The lid of a connection box behind a robot is a painted tray of 1.5 mm steel with an open front, and this piece closes it. The lid's two sides start 123 mm behind the robot's vertical axis and are 183 mm apart inside, with bends of 1.5 mm inner radius along the top. The top sheet's underside is 49.75 mm above the lower edge, and the top will be trimmed to whatever line the front takes. At this height the robot's turret sweeps a circle of about 142 mm radius, which must stay clear. It carries no load beyond handling, and 300 are made a year.

A flat front between the two corners would stand 123 mm from the axis, 19 mm inside the turret's circle. Moving the whole front back would waste the room at both corners, where the circle has already curved away. So the front is hollow toward the turret.

It is a strip of 1.5 mm DC01, laser-cut and rolled to an inner radius of 200 mm. Over its 182.6 mm width it bows back by 22 mm, so its middle stands 145 mm from the axis and clears the turret by about 3 mm, while its ends come within 0.2 mm of the lid's sides at the back of the sheet and 0.9 mm at its front. Ends that stopped where the lid's bends begin would leave 1.5 mm and 2.2 mm: that gap is at least as wide as the sheet is thick, and a weld would burn the edges away before it bridged it.

The strip is 49.75 mm high and stands under the top sheet. Its ends reach in under the lid's bends, and their upper corners are rounded to 2 mm to pass them. The same steel and thickness as the lid let it be welded in, and both are painted together afterwards.

The model, in FreeCAD:

```python
"""Lid front. The z axis is the robot's vertical axis, x points to the rear, and z = 0 is the underside of the robot's foot: the lower edge lies at z = 156.25."""

import math
import FreeCAD as App
import Part
from FreeCAD import Vector

SHEET_T, SHEET_R, CORNER_GAP = 1.5, 1.5, 0.25
FOOT_L = 245
BLOCK_HALF = 93
BLOCK_X = FOOT_L / 2
BOX_X = (BLOCK_X + 0.5, 220)
BOX_Z = (10, 156)
LID_POST = 50
LID_HOLLOW = 22  # the lid's front is curved to pass the turret
WELD_GAP = 0.2  # from each end to the lid's side, at the back of the sheet
CORNER_R = SHEET_R + 0.5  # the upper corners pass the lid's bends
LID_Z = (BOX_Z[1] + CORNER_GAP, BOX_Z[1] + LID_POST + SHEET_T)
LID_FRONT_HALF = BLOCK_HALF - SHEET_T - WELD_GAP
LID_FRONT_R = (LID_FRONT_HALF**2 + LID_HOLLOW**2) / (2 * LID_HOLLOW)
LID_FRONT_AT = (BOX_X[0] + LID_HOLLOW - LID_FRONT_R, 0)
LID_FRONT_ANGLE = math.degrees(math.asin(LID_FRONT_HALF / (LID_FRONT_R + SHEET_T)))
UP = Vector(0, 0, 1)


def arc_point(radius, angle):
    a = math.radians(angle)
    return Vector(LID_FRONT_AT[0] + radius * math.cos(a), LID_FRONT_AT[1] + radius * math.sin(a), LID_Z[0])


inner = [arc_point(LID_FRONT_R, a) for a in (-LID_FRONT_ANGLE, 0, LID_FRONT_ANGLE)]
outer = [arc_point(LID_FRONT_R + SHEET_T, a) for a in (-LID_FRONT_ANGLE, 0, LID_FRONT_ANGLE)]
profile = Part.Wire([
    Part.Arc(*outer).toShape(),
    Part.LineSegment(outer[2], inner[2]).toShape(),
    Part.Arc(*reversed(inner)).toShape(),
    Part.LineSegment(inner[0], outer[0]).toShape(),
])
front = Part.Face(profile).extrude(UP * (LID_Z[1] - LID_Z[0] - SHEET_T))

top = LID_Z[1] - SHEET_T
corners = [e for e in front.Edges if e.CenterOfMass.z > top - 0.01 and e.Length < 2 * SHEET_T]
front = front.makeFillet(CORNER_R, corners)

result = front
Part.show(result)
```
